- Anchors one end of a breaker's opening spring. One pin sits in a swinging arm, an identical one in a fixed lug.
- Arm and lug are 10 mm steel plates, each with a reamed 12 mm hole.
- The spring's centreline runs 16 mm from the plate's face. Its hook is of 5 mm wire and 18 mm wide inside.
- Pull: up to 990 N, square to the pin.
- In the arm, the pin turns 40° inside the loaded hook at every operation, 10,000 times.
- The hook must not wander along the pin or come off its end.
- Indoor air with dust and some condensation.
- Two in each breaker, 2,400 a year.

The pin is a cantilever: 990 N at 16 mm bends it with 15.8 N m where it leaves the plate. On the 12.06 mm shank that is 92 MPa. Heat-treated 42CrMo4 has ample reserve for this, and its harder surface is wanted as well, since the spring wire rubs on the same patch at every stroke.

All its features are round, so it is turned in one piece from heat-treated bar and then blackened.

The shank is 0.06 mm over the reamed hole and 10 mm long, so it is pressed in over the plate's full thickness. A 0.5 mm chamfer starts it. The first collar, 20 mm across and 12 mm long, seats on the plate and sets the hook's distance.

The hook lies on a 14 mm neck, 8 mm long, which leaves the 5 mm wire room to settle. The collars on either side stand 3 mm proud of the neck and are wider than the hook's inside, so it can't slide off. The outer one is 3 mm thick.

The model, in FreeCAD:

```python
"""Spring pin. Pressed in below z = 0; the opening spring's hook lies between its two collars."""

import FreeCAD as App
import Part
from FreeCAD import Vector

OPENING_T = 10
OPENING_OFFSET = 16
SPRING_PIN_D = 14
SPRING_COLLAR_D = 20
LEAD_IN = 0.5


def turned(d, z0, z1):
    """A cylinder about the z axis, from z0 to z1."""
    return Part.makeCylinder(d / 2, z1 - z0, Vector(0, 0, z0))


shank_d = SPRING_PIN_D - 1.94
lead = Part.makeCone(shank_d / 2 - LEAD_IN, shank_d / 2, LEAD_IN, Vector(0, 0, -OPENING_T))

pin = lead.multiFuse([
    turned(shank_d, -OPENING_T + LEAD_IN, 0),
    turned(SPRING_COLLAR_D, 0, OPENING_OFFSET - 4),
    turned(SPRING_PIN_D, OPENING_OFFSET - 4, OPENING_OFFSET + 4),
    turned(SPRING_COLLAR_D, OPENING_OFFSET + 4, OPENING_OFFSET + 7),
]).removeSplitter()

result = pin
Part.show(result)
```
